The link between a robot's shoulder and elbow, 250 a year, holds two drives and the cables. From the shoulder axis and the centre plane, its root must fit between cheeks 130 mm apart and seat a 110 mm reducer ring 53 mm to the right (sixteen M5 on a 100 circle), a motor adapter with an 85 mm pilot inside that, and a 106 × 8 mm bearing on the left. The elbow axis lies 370 mm up: a 120 mm wide barrel turns there between two 106 mm hubs seated 71.5 mm either side, each on six M4 on a 97 circle, and folds back by 180° and forward by 65°, just past which a lug on it meets an 18 × 12 mm buffer rooted inside the left prong. A 60 mm square motor lies across the arm, 39 mm behind the axes' line and 233 mm up; peak torques are 233 N·m at the shoulder and 110 N·m at the elbow.

A closed box is stiff in bending and twist, and here it also houses the motors and the harness. It cannot be milled from solid, so it is a cored A356 sand casting.

The root is a drum 126 mm wide, 2 mm clear of each cheek. Inside is a round chamber of 127 mm, in which the cables can roll as the arm swings. The seats for reducer ring, adapter and bearing are finished in one set-up.

The fork's prongs stand 124 mm apart, 2 mm clear of the barrel on each side, and measure 162 mm over their outer faces. Below them the side walls are 9 mm thick to hold cover and motor threads, while the rest is mostly 5 mm. Where the folded elbow lands, a ledge in the crotch carries a soft pad, and three 4 mm ribs support it from inside.

The part in build123d (millimetres):

```python
"""Upper arm."""

import math
from bisect import bisect
from functools import cache
from itertools import accumulate
from typing import NamedTuple
from build123d import *

ARM_LENGTH = 370
LIMITS = {1: (-170, 170), 2: (-95, 135), 3: (-180, 65), 4: (-200, 200), 5: (-125, 125), 6: (-2700, 2700)}
RIGHT, LEFT = -1, 1  # the sign of y
FRONT = (1, 0, 0)
WALL, THIN_WALL, STOCK = 5, 4, 2  # cast walls, the thin one under the crotch and its ledge; machining stock
LEAD = 0.5
PITCH = {3: 0.5, 4: 0.7, 5: 0.8, 6: 1, 8: 1, 16: 1.5, 20: 1.5}  # M8 to M20 are the fine threads of fittings
DRILL_POINT = 140
REAMED = 0.2


class Cut(NamedTuple):
    """Holes of one size: their mouths, the way out, and "bore", "seat" (a fit), "drill", "ream" or "tap"."""
    kind: str
    at: list
    way: tuple
    d: float
    depth: float
    lead: float = 0
    above: float = 0  # metal that stands over the mouth
    runout: float = 3  # pitches that a tap drill goes beyond the thread


def facing(at, way, turn=0):
    """The place whose z points along way."""
    return Plane(at, x_dir=(0, 1, 0) if way[0] else (1, 0, 0), z_dir=way).location * Rot(0, 0, turn)


def circle_of(at, way, pcd, count, start=0):
    """The points of a bolt circle."""
    return [tuple((facing(at, way, start + 360 * k / count) * Pos(pcd / 2, 0, 0)).position) for k in range(count)]


def on_side(points, side, y):
    return [(x, side * y, z) for x, z in points]


def turned(profile):
    """The solid of a closed (diameter, z) profile about z."""
    return Solid.revolve(Face(Wire.make_polygon([(d / 2, 0, z) for d, z in profile])), 360, Axis.Z)


def core_depth(cut):
    """A tap drill goes a few pitches beyond the thread."""
    return cut.depth + cut.runout * PITCH[cut.d]


def machine(*cuts):
    """Takes these holes out of the part that is being built."""
    for cut in cuts:
        d, depth, mouth = cut.d, cut.depth, cut.d + 2 * cut.lead
        profile = [(0, cut.above)] + [(mouth, cut.above)] * bool(cut.above) + [(mouth, 0)] + [(d, -cut.lead)] * bool(cut.lead) + [(d, -depth)]
        if cut.kind == "tap":
            d, depth = d - PITCH[cut.d], core_depth(cut)
        if cut.kind == "ream":
            d, depth = round(d - REAMED, 1), depth + 1
        profile += [(d, -cut.depth), (d, -depth)] * (d < cut.d)
        point = d / 2 / math.tan(math.radians(DRILL_POINT / 2)) if cut.kind in ("drill", "tap", "ream") else 0
        tool = turned(profile + [(0, -depth - point)])
        add([facing(at, cut.way) * tool for at in cut.at], mode=Mode.SUBTRACT)


def rod(at, way, d, length, end=None):
    """A cylinder, or a cone to the diameter end."""
    return facing(at, way) * turned([(0, 0), (d, 0), (end or d, length), (0, length)])


def block(x0, x1, y0, y1, z0, z1):
    return Solid.make_box(abs(x1 - x0), abs(y1 - y0), abs(z1 - z0), Plane((min(x0, x1), min(y0, y1), min(z0, z1))))


def sector(r0, r1, a0, a1, y0, y1):
    """Part of a ring about y; angles run from +x toward +z."""
    face = Face(Wire.make_polygon([(r0, y0, 0), (r1, y0, 0), (r1, y1, 0), (r0, y1, 0)]))
    return Rot(0, -a0, 0) * Solid.revolve(face, a1 - a0, Axis((0, 0, 0), (0, -1, 0)))


def polar(r, angle):
    return r * math.cos(math.radians(angle)), r * math.sin(math.radians(angle))


MARK_WIDE = 4  # an axis is at zero when a key of this width lies in the marks of both its links


class Mark(NamedTuple):
    """A zero mark, milled into a rim: the middle of its round end, the way to the cutter, the way out of the rim, and its length."""
    at: tuple
    way: tuple
    out: tuple
    long: float


def notch(mark):
    with BuildSketch(Plane(mark.at, x_dir=mark.out, z_dir=mark.way)) as slot:
        with Locations((MARK_WIDE / 2, 0)):
            SlotCenterToCenter(MARK_WIDE, MARK_WIDE)
    return Solid.extrude(slot.sketch.face(), Vector(mark.way) * -mark.long)


SHARP = "sharp"  # marks a corner in an outline
ALONG_Z = Plane((0, 0, 0), x_dir=(0, 0, 1), z_dir=(0, 1, 0))  # rows along z, from x0 to x1


def section(x, y0, y1, half, n):
    """A superellipse across x: n = 2 is an ellipse, 6 nearly square."""
    y, wide, edges = (y0 + y1) / 2, (y1 - y0) / 2, []
    for high in (half, -half):
        turns = [k * math.pi / 400 for k in range(401)]
        fine = [Vector(x, y + wide * math.copysign(abs(math.cos(t)) ** (2 / n), math.cos(t)), high * abs(math.sin(t)) ** (2 / n) * (0 < k < 400)) for k, t in enumerate(turns)]
        run = [0, *accumulate((b - a).length for a, b in zip(fine, fine[1:]))]
        spots = [(bisect(run, s := run[-1] * k / 12) - 1, s) for k in range(1, 12)]
        points = [fine[0], *(fine[i] + (fine[i + 1] - fine[i]) * ((s - run[i]) / (run[i + 1] - run[i])) for i, s in spots), fine[-1]]
        ways = [Vector(0, 0, way * high).normalized() * (run[-1] / 12) for way in (1, -1)]
        edges.append(Edge.make_spline(points, ways, parameters=list(range(13)), scale=False))
    return Wire(edges)


def even(rows, count):
    """Rows at even steps, on curves that pass through the given ones and never overshoot them."""
    steps = [math.hypot(b[0] - a[0], max(abs(v - u) for u, v in zip(a[1:4], b[1:4]))) for a, b in zip(rows, rows[1:])]
    rates = [[(v - u) / h for u, v in zip(a, b)] for a, b, h in zip(rows, rows[1:], steps)]
    slopes = [rates[0], *([2 * p * q / (p + q) if p * q > 0 else 0 for p, q in zip(a, b)] for a, b in zip(rates, rates[1:])), rates[-1]]
    out = []
    for i in range(count):
        s, k = i * sum(steps) / (count - 1), 0
        while k < len(steps) - 1 and s > steps[k]:
            s, k = s - steps[k], k + 1
        t, h = s / steps[k], steps[k]
        out.append([(1 + 2 * t) * (1 - t) ** 2 * a + t * (1 - t) ** 2 * h * p + t * t * (3 - 2 * t) * b + t * t * (t - 1) * h * q for a, b, p, q in zip(rows[k], rows[k + 1], slopes[k], slopes[k + 1])])
    return out


def body(rows, at, wall=0, count=16):
    """A smooth solid through rows (along, from, to, half width, n); with wall, the room inside it."""
    rows = [(x, y0 + wall, y1 - wall, half - wall, n) for x, y0, y1, half, n in rows]
    return Solid.make_loft([at * section(*row) for row in even(rows, count)])


def inset(outline, by):
    """An outline moved inward."""
    points = [Vector(*p[:2]) for p in outline]
    hand = math.copysign(1, sum(a.cross(b).Z for a, b in zip(points, points[1:] + points[:1])))
    out = []
    for k, here in enumerate(points):
        a, b = (here - points[k - 1]).normalized(), (points[(k + 1) % len(points)] - here).normalized()
        mean = (a + b).normalized()
        step = Vector(-mean.Y, mean.X) * (hand * by / (mean.dot(a) if SHARP in outline[k] else 1))
        out.append((here.X + step.X, here.Y + step.Y, *outline[k][2:]))
    return out


def curve(outline, y):
    """The closed wire of an (x, z) outline at y: splines from corner to corner."""
    points = [Vector(p[0], y, p[1]) for p in outline] * 2
    corners = [k for k, p in enumerate(outline) if SHARP in p]
    runs = [points[a:b + 1] for a, b in zip(corners, corners[1:] + [corners[0] + len(outline)])]
    return Wire([Edge.make_spline(run) if len(run) > 2 else Edge.make_line(*run) for run in runs])


def prism(outline, y0, y1):
    return Solid.extrude(Face(curve(outline, y0)), (0, y1 - y0, 0))


def slab(outline, half, draft=1.5):
    """An outline drawn out to both sides of y = 0, with draft."""
    edge = inset(outline, half * math.tan(math.radians(draft)))
    return Solid.make_loft([curve(edge, -half), curve(outline, 0), curve(edge, half)], ruled=True)


def rounded(x0, x1, z0, z1, r, y):
    """A rectangle with round corners in the plane at y."""
    plain = Wire.make_polygon([(x0, y, z0), (x1, y, z0), (x1, y, z1), (x0, y, z1)])
    return plain.fillet_2d(r, plain.vertices())


def window(x0, x1, z0, z1, r, y0, y1):
    return Solid.extrude(Face(rounded(x0, x1, z0, z1, r, y0)), (0, y1 - y0, 0))


def shifted(outline, dx, dz):
    return [(p[0] + dx, p[1] + dz, *p[2:]) for p in outline]


class Reducer(NamedTuple):
    """A strain wave unit. Its flange seats on z = 0, its body lies below and its output looks up."""
    flange: float
    thick: float
    pcd: float
    count: int
    screw: int
    body: float
    depth: float
    out_z: float
    out_d: float
    out_pcd: float
    out_count: int
    out_screw: int
    shaft: float  # the input shaft inside the unit
    bore: float = 0


REDUCER_3 = Reducer(86, 6, 77, 12, 4, 68, 22, 13.5, 58, 44, 6, 5, 14)
PILOT = 2


class CupSet(NamedTuple):
    """A bare strain wave set. The back of its ring lies on z = 0; the ring's spigot and the cup look up."""
    ring: float
    thick: float
    spigot: float
    step: float
    pcd: float
    count: int
    screw: int
    cup: float
    length: float
    boss: float
    boss_thick: float
    boss_hole: float
    boss_pcd: float
    boss_count: int
    boss_screw: int


REDUCER_2 = CupSet(110, 11, 90, 3, 100, 16, 5, 82, 36, 52, 3.2, 26, 42, 12, 6)  # size 32


class Belt(NamedTuple):
    pitch: float
    teeth: int
    driven: int
    driver: int
    width: float
    rise: float  # its middle over its motor's flange


BELT_3 = Belt(5, 77, 20, 20, 9, 11.5)


def pitch_radius(belt, teeth):
    return belt.pitch * teeth / (2 * math.pi)


def centres(belt):
    """The distance between the two pulleys."""
    free = belt.pitch * (belt.teeth - (belt.driven + belt.driver) / 2)
    return (free + math.sqrt(free ** 2 - 8 * (pitch_radius(belt, belt.driven) - pitch_radius(belt, belt.driver)) ** 2)) / 4


BEARINGS = {"9008": (90, 106, 8), "908": (90, 106, 8), "6810": (50, 65, 7), "6709": (45, 55, 6), "6805": (25, 37, 7), "6804": (20, 32, 7), "688": (8, 16, 5), "684": (4, 9, 4)}
PRESS = {"9008": 0.04, "908": 0.02, "6810": 0.02, "6709": 0.02, "6805": 0.012, "6804": 0.02, "688": 0.01, "684": 0.01}  # the tight ring's interference, in an N7 or P7 bore or on a k5 journal; a shoulder locates it


def tight_seat(name):
    return BEARINGS[name][1] - PRESS[name]


ARM_ROWS = [(-80, -95, 125, 55, 4), (-20, -92, 120, 55, 4), (40, -96, 110, 55, 5), (100, -110, 100, 61, 6), (150, -118, 90, 72, 7), (200, -122, 70, 86, 8), (260, -125, 110, 94, 8), (445, -125, 125, 94, 8)]
ARM_SIDE = [(67, 32, SHARP), (66, 0), (57, -33), (33, -57), (0, -66), (-33, -57), (-58, -32), (-71, 5), (-84, 65), (-94, 135), (-96, 200), (-93, 252), (-86, 306), (-75, 354), (-60, 401), (-34, 428),
            (0, 437), (34, 428), (58, 403), (67, 370), (58, 334), (36, 298), (20, 264), (14.5, 236), (15, 200, SHARP)]
ROOT_D, ROOT_FACE, ROOT_STEP = 140, 63, (150, 60.5)
ROOT_ROOM, ROOT_INSIDE = 127, {RIGHT: 34, LEFT: 50}  # the round chamber in which the harness rolls
FORK_IN, FORK_OUT, BARREL_FACE = 62, 81, 60
CROTCH = [(-130, 269, SHARP), (-8, 271), (22, 266), (60, 246, SHARP), (110, 246, SHARP), (110, 480, SHARP), (-130, 480, SHARP)]
ARM_ROOM_END, FORK_WALL = 265, 9
COVER_BOSS_D, COVER_BOSS_HIGH = 16, 2  # inside each wall of the fork, so that the cover's lowest thread stays blind
BLADE_SCREWS = [(-83, 204), (-75, 308), (-41, 411), (56, 386), (13, 276)]
MOTOR_3_X = -39
MOTOR_3_Z = ARM_LENGTH - math.sqrt(centres(BELT_3) ** 2 - MOTOR_3_X ** 2)
BELT_3_ANGLE = math.degrees(math.atan2(MOTOR_3_Z - ARM_LENGTH, MOTOR_3_X))
MOTOR_3_WINDOW = (MOTOR_3_X - 31.5, MOTOR_3_X + 31.5, MOTOR_3_Z - 33, MOTOR_3_Z + 32, 7)  # the motor slides in it
PLATE_3_EARS, PLATE_3_RISE = (72, 22), 6  # its screws
PLATE_3_SCREWS = [(i * PLATE_3_EARS[0] / 2, PLATE_3_RISE + j * PLATE_3_EARS[1] / 2) for i in (1, -1) for j in (1, -1)]
RING_2_Y, BOSS_2_Y = 53, ROOT_INSIDE[RIGHT] + STOCK  # the faces of the right boss: reducer 2's ring seats on the outer, the motor adapter on the inner
ADAPTER_PILOT, ADAPTER_D, ADAPTER_PCD = 85, 102, 94
HUB_3_D = 106
HUB_3_PCD = 97
FORK_BORE = 88
HUB_3_Y = BARREL_FACE + REDUCER_3.out_z - PILOT
LUG_3_AT = 10
LUG_3_HALF = 8
STOP_3_OVER = 0.7
BUFFER_3_RADII, BUFFER_3_THICK, BUFFER_3_ARC = (49.5, 67.5), 12, 17
ANCHOR_3_ARC, ANCHOR_3_LIP = 35, (1, 5, 8)  # the lip round the buffer's root: gap, thickness, degrees
ANCHOR_3 = 360 + LUG_3_AT - LIMITS[3][1] - LUG_3_HALF - STOP_3_OVER - BUFFER_3_ARC
PAD_3_AT = (-82, 258.5)
LEDGE_3 = [(-130, PAD_3_AT[1], SHARP), (-71, PAD_3_AT[1], SHARP), (-56, 268, SHARP), (-52, 269, SHARP), (-30, 269, SHARP), (-30, 290, SHARP), (-130, 290, SHARP)]  # motor 3 slides under its knee
LEDGE_3_HALF, LEDGE_3_GUSSET = 32, [(-100, 222, SHARP), (-71, 250, SHARP), (-71, 262, SHARP), (-100, 262, SHARP)]
GUSSET_THICK, GUSSET_PITCH = 4, 16  # three ribs carry the ledge under the pad
ARM_FLANGE = Cut("seat", [(0, -ROOT_FACE, 0)], (0, -1, 0), REDUCER_2.ring, ROOT_FACE - RING_2_Y, LEAD)
ARM_SEAT = Cut("seat", [(0, -BOSS_2_Y, 0)], (0, 1, 0), ADAPTER_PILOT, RING_2_Y - BOSS_2_Y + 1, 1)
ARM_BOSS = Cut("bore", [(0, STOCK + 1 - BOSS_2_Y, 0)], (0, 1, 0), ADAPTER_D + 2, STOCK + 1)
ARM_MOUTH = Cut("bore", [(0, ROOT_FACE, 0)], (0, 1, 0), ADAPTER_D + 1, ROOT_FACE - ROOT_INSIDE[LEFT] + 1)
ARM_RING = Cut("tap", circle_of((0, -RING_2_Y, 0), (0, -1, 0), REDUCER_2.pcd, REDUCER_2.count), (0, -1, 0), 5, 10.5)
ARM_ADAPTER = Cut("tap", circle_of((0, -RING_2_Y, 0), (0, -1, 0), ADAPTER_PCD, 4, 5 * 180 / REDUCER_2.count), (0, -1, 0), 4, RING_2_Y - BOSS_2_Y + 1.5)
ARM_BEARING = Cut("seat", [(0, ROOT_FACE, 0)], (0, 1, 0), tight_seat("9008"), BEARINGS["9008"][2] + LEAD, LEAD)
ARM_HUB_SEAT = {s: Cut("seat", [(0, s * FORK_OUT, ARM_LENGTH)], (0, s, 0), HUB_3_D, FORK_OUT - HUB_3_Y, LEAD) for s in (RIGHT, LEFT)}
ARM_FORK_BORE = {s: Cut("bore", [(0, s * HUB_3_Y, ARM_LENGTH)], (0, s, 0), FORK_BORE, HUB_3_Y - FORK_IN + 1) for s in (RIGHT, LEFT)}
ARM_HUB = {s: Cut("tap", circle_of((0, s * HUB_3_Y, ARM_LENGTH), (0, s, 0), HUB_3_PCD, 6, -s * BELT_3_ANGLE), (0, s, 0), 4, HUB_3_Y - FORK_IN + 1.5) for s in (RIGHT, LEFT)}
ARM_COVER = {s: Cut("tap", on_side(BLADE_SCREWS, s, FORK_OUT), (0, s, 0), 3, 7) for s in (RIGHT, LEFT)}
ARM_CLIP = Cut("tap", [(-46, FORK_OUT, 292)], (0, 1, 0), 4, 8)
ARM_EARTH = Cut("tap", on_side([(-62, 288), (-17, 288), (-5, 288)], LEFT, FORK_OUT), (0, 1, 0), 4, 7.5)
ARM_SOCKET = Cut("tap", [(-2, FORK_OUT, 244)], (0, 1, 0), 3, 6)  # for the connector of motor 4
MARK_3_RADIUS = 65.5
ARM_MARKS = [Mark(((ROOT_D - 3) / 2, ROOT_FACE, 0), (0, 1, 0), FRONT, 8),
             Mark(on_side(shifted([polar(MARK_3_RADIUS, LUG_3_AT)], 0, ARM_LENGTH), LEFT, FORK_OUT)[0], (0, 1, 0), on_side([polar(1, LUG_3_AT)], LEFT, 0)[0], FORK_OUT - FORK_IN + 1)]
ARM_MOTOR = Cut("tap", on_side(shifted(PLATE_3_SCREWS, MOTOR_3_X, MOTOR_3_Z), RIGHT, FORK_OUT), (0, -1, 0), 4, 10)


def barrel(d, half):
    """A drum about y with one degree of draft from its middle."""
    return facing((0, 0, 0), (0, 1, 0), -90) * turned([(0, -half), (d, -half), (d + 2 * half * math.tan(math.radians(1.1)), 0), (d, half), (0, half)])


@cache
def arm_skin():
    with BuildPart() as skin:
        add([body(ARM_ROWS, ALONG_Z, count=22), barrel(*ROOT_STEP)])
        add(slab(ARM_SIDE, 95), mode=Mode.INTERSECT)
        add([block(-140, 140, s * (FORK_OUT + STOCK), s * 120, 100, 460) for s in (RIGHT, LEFT)], mode=Mode.SUBTRACT)
        add(barrel(ROOT_D - 3, ROOT_FACE + STOCK))
    return skin.part


@cache
def arm_room():
    with BuildPart() as room:
        add(body(ARM_ROWS, ALONG_Z, WALL, count=22) & slab(inset(ARM_SIDE, WALL), 95))
        add(block(-140, 140, FORK_WALL - FORK_OUT, FORK_OUT - FORK_WALL, -90, ARM_ROOM_END), mode=Mode.INTERSECT)
        add(prism(inset(CROTCH, -THIN_WALL), -FORK_OUT, FORK_OUT), mode=Mode.SUBTRACT)
        add([rod((0, s * ROOT_INSIDE[s], 0), (0, s, 0), ROOT_D - 6, 40) for s in (RIGHT, LEFT)], mode=Mode.SUBTRACT)
        add(rod((0, -ROOT_INSIDE[RIGHT], 0), (0, 1, 0), ROOT_ROOM, sum(ROOT_INSIDE.values())))
        add([rod((0, -30, 0), (0, -1, 0), ADAPTER_PILOT - 2 * STOCK, 65), rod((0, 30, 0), (0, 1, 0), ARM_MOUTH.d - 2 * STOCK, 65)])
        add(rod((0, -RING_2_Y - STOCK, 0), (0, -1, 0), REDUCER_2.ring - 2 * STOCK, 40))
        add(window(*MOTOR_3_WINDOW, -110, 110))
        add([rod(ARM_COVER[s].at[0], (0, -s, 0), COVER_BOSS_D, FORK_WALL + COVER_BOSS_HIGH) for s in (RIGHT, LEFT)], mode=Mode.SUBTRACT)
        add(prism(inset(LEDGE_3, -THIN_WALL), -LEDGE_3_HALF - WALL, LEDGE_3_HALF + WALL), mode=Mode.SUBTRACT)
        with Locations(*[(0, k * GUSSET_PITCH, 0) for k in (-1, 0, 1)]):
            add(prism(LEDGE_3_GUSSET, -GUSSET_THICK / 2, GUSSET_THICK / 2), mode=Mode.SUBTRACT)
    return room.part


def arm_gap():
    (inner, outer), (gap, lip, lap), y = BUFFER_3_RADII, ANCHOR_3_LIP, (FORK_IN - BUFFER_3_THICK, FORK_IN + 1)
    with BuildPart() as between:
        add([prism(CROTCH, -FORK_IN, FORK_IN), prism(LEDGE_3, -LEDGE_3_HALF, LEDGE_3_HALF)])
        with Locations((0, 0, ARM_LENGTH)):
            add([sector(inner, outer + gap + lip, ANCHOR_3 - ANCHOR_3_ARC, ANCHOR_3, *y), sector(outer + gap, outer + gap + lip, ANCHOR_3, ANCHOR_3 + lap, *y)], mode=Mode.SUBTRACT)
        add(rod((0, -110, ARM_LENGTH), (0, 1, 0), FORK_BORE - 2 * STOCK, 220))
    return between.part


with BuildPart() as arm:
    add(arm_skin())
    add(arm_gap(), mode=Mode.SUBTRACT)
    add(arm_room(), mode=Mode.SUBTRACT)
    for side in (RIGHT, LEFT):
        add([block(-140, 140, side * FORK_OUT, side * 120, 100, 460), rod((0, side * ROOT_FACE, 0), (0, side, 0), ROOT_D + 10, 5)], mode=Mode.SUBTRACT)
        machine(ARM_HUB_SEAT[side], ARM_FORK_BORE[side], ARM_HUB[side], ARM_COVER[side])
    add([notch(mark) for mark in ARM_MARKS], mode=Mode.SUBTRACT)
    machine(ARM_FLANGE, ARM_BOSS, ARM_SEAT, ARM_RING, ARM_ADAPTER, ARM_MOUTH, ARM_BEARING, ARM_MOTOR, ARM_CLIP, ARM_EARTH, ARM_SOCKET)

result = arm.part
```
